Between a stepper motor and a ball screw sit two 20 mm hubs whose faces are 9 mm apart, each with a tongue across its diameter, 4.96 mm wide, 3.5 mm high and bored out to 9 mm in the middle to clear the motor shaft, the two tongues at right angles. The middle piece turns at up to 1,200 rpm and must pass up to 1.8 N m, at a stall, from one tongue to the other, with no play that shows when the motion reverses, while it lets the shafts sit slightly off line. The 8 mm motor shaft runs 8 mm past its hub's face, through the middle of this piece, and 50 are wanted each year for dry indoor use without lubrication.

Sliding without oil against aluminium tongues points to acetal. The disc is turned from rod to 20 mm diameter and 8.8 mm thick, which leaves 0.1 mm to each hub face.

Two 5 mm slots cross at right angles, one in each face. Each is 3.6 mm deep, 0.1 mm more than the tongue, so the disc never jams end to end. Their floors lie 1.6 mm apart, but no web stays there, since the 9 mm bore takes out the whole crossing; behind each slot the disc is 5.2 mm thick. The side play is 0.04 mm, enough to slide and too little to matter at the screw.

The 9 mm bore leaves 0.5 mm around the motor shaft, and that also limits the offset the disc can take.

At 1.8 N m each half of a tongue presses with about 134 N on 5.9 x 3.4 mm, or 6.7 MPa, which is low for acetal.

CAD program (FreeCAD, mm):

```python
"""Coupling disc."""

import FreeCAD as App
import Part
from FreeCAD import Vector

HUB_D = 20
TONGUE_W = 5
TONGUE_H = 3.5
DISC_T, DISC_BORE, DISC_GAP = 8.8, 9, 0.1
DISC_SLOT = TONGUE_H + DISC_GAP
OVER = 1  # the cutters run past the faces they open


disc = Part.makeCylinder(HUB_D / 2, DISC_T)
slot_length = HUB_D + 2 * OVER
bottom_slot = Part.makeBox(
    slot_length, TONGUE_W, DISC_SLOT + OVER,
    Vector(-slot_length / 2, -TONGUE_W / 2, -OVER),
)
top_slot = Part.makeBox(
    TONGUE_W, slot_length, DISC_SLOT + OVER,
    Vector(-TONGUE_W / 2, -slot_length / 2, DISC_T - DISC_SLOT),
)
bore = Part.makeCylinder(DISC_BORE / 2, DISC_T + 2 * OVER, Vector(0, 0, -OVER))

disc = disc.cut(bottom_slot).cut(top_slot).cut(bore)

result = disc.removeSplitter()
Part.show(result)
```
